- Job: shell that holds rigid foam on the rear deck of a small underwater vehicle. As much foam as possible, as high as possible; it is loaded from below.
- Datum: the deck's top face, z = 0. x is measured outward from the centreline, y aft from midships.
- Deck: flat, ends at y = 252. M5 screws come up through it at (150, 92) and (125, 230). A 10 mm hole at (115, 120) lets water in.
- Outboard: side plate at x = 188.
- Above: top plate at z = 118, as far aft as y = 150. Cable holders under it reach out to x = 92 at y = 100.
- Inboard: a housing clamp reaches x = 73 at y = 70.
- Ahead: a thruster of 51 mm radius, centred on (131, 0).
- Load: the foam lifts with about 16 N; knocks in handling.
- Sea water to 100 m, flooded inside.
- 30 a year.

The neighbours leave a wide space low down and a narrower one higher up, so the shell has two tiers. The lower is 72 mm high and starts at x = 75, 2 mm clear of the clamp. The upper rises to 116 mm, 2 mm under the top plate, and starts at x = 94 to pass the cable holders.

Water fills the shell, so depth puts no load on it and a 2 mm wall is enough. It is sintered in PA12, which makes the stepped hollow in one piece without a mould.

Two 12 mm posts hang from the roofs down to the deck and take M5 inserts in 6 mm holes. They also locate the foam. Crossed ribs, 2 mm deep, stand round each post under the roof and hold the foam down on the deck. Plain foam would cover the deck's water hole there, and leave only the vents and the joint under the rim to flood and drain the shell. The foam's designer is therefore asked for a channel 10 mm wide and 5 mm deep across the lower block, 68 mm high, at y = 120, from edge to edge. It leads the water from the hole to the gap round the foam. Both faces of the block need it, because the same block lies turned over in the shell on the vehicle's other side; the two channels cost about 0.1 N of the lift. Each roof has a 5 mm vent, because air trapped there would upset the trim. The outer top edges are rounded to 6 mm and the inner ones to 4 mm, which keeps the wall even.

The part in build123d (millimetres):

```python
"""Rear fairing."""

from build123d import *

WIDTH = 400
SIDE_T = 12
INNER = WIDTH / 2 - SIDE_T
DECK_HALF = 252
NOTCH_Y = -190
NOTCH_MOUTH = 92
INSERT_HOLE = {3: (4, 6.5), 4: (5, 10), 5: (6, 12)}  # diameter, depth
FAIRING_H, FAIRING_WALL, FAIRING_R = 72, 2, 6
FAIRING_FROM = 54  # the floats reach up to the vertical thrusters
FAIRING_OUTLINE = [(INNER - 1, FAIRING_FROM, 8), (INNER - 1, DECK_HALF, 8), (NOTCH_MOUTH, DECK_HALF, 18), (75, -NOTCH_Y, 60), (75, FAIRING_FROM, 8)]
FAIRING_POSTS, POST_D, POST_COLLAR = [(150, 92), (125, 230)], 12, 20
FAIRING_VENTS, VENT_D = [(115, 85), (160, 225)], 5
FOAM_H = 68
HUMP_H, HUMP_INSIDE, HUMP_END = 44, 94, 214
HUMP_OUTLINE = [(INNER - 1, FAIRING_FROM, 8), (INNER - 1, HUMP_END, 8), (HUMP_INSIDE, HUMP_END, 18), (HUMP_INSIDE, FAIRING_FROM, 8)]
UP = (Align.CENTER, Align.CENTER, Align.MIN)


def outline(corners):
    """A face through (u, v, corner radius)."""
    with BuildSketch() as sketch:
        Polygon(*[c[:2] for c in corners], align=None)
        for u, v, radius in corners:
            if radius:
                fillet(sketch.vertices().sort_by_distance((u, v, 0))[0], radius)
    return sketch.sketch


def fairing_sketch(inset=0, corners=FAIRING_OUTLINE):
    with BuildSketch() as sketch:
        add(outline(corners))
        if inset:
            offset(amount=-inset)
    return sketch.sketch


def float_block(corners, height, inset):
    with BuildPart() as block:
        extrude(fairing_sketch(inset, corners), height - inset)
        fillet(block.edges().group_by(Axis.Z)[-1], FAIRING_R - inset)
    return block.part


hump = HUMP_H

tiers = [(FAIRING_OUTLINE, FAIRING_H), *([(HUMP_OUTLINE, FAIRING_H + hump)] if hump else [])]
with BuildPart() as fairing:
    for inset, mode in ((0, Mode.ADD), (FAIRING_WALL, Mode.SUBTRACT)):
        for tier in tiers:
            add(float_block(*tier, inset), mode=mode)
    for post, rise in zip(FAIRING_POSTS, (hump, 0)):
        with Locations(post):
            Cylinder(POST_D / 2, FAIRING_H + rise - FAIRING_WALL, align=UP)
            Hole(INSERT_HOLE[5][0] / 2, INSERT_HOLE[5][1])
        with BuildSketch(Plane.XY.offset(FOAM_H + rise)):  # crossed ribs hold the foam down
            with Locations(post):
                Rectangle(POST_COLLAR + 8, FAIRING_WALL)
                Rectangle(FAIRING_WALL, POST_COLLAR + 8)
        extrude(amount=FAIRING_H - FAIRING_WALL - FOAM_H)
    with Locations(*FAIRING_VENTS):
        Hole(VENT_D / 2)

result = fairing.part
```
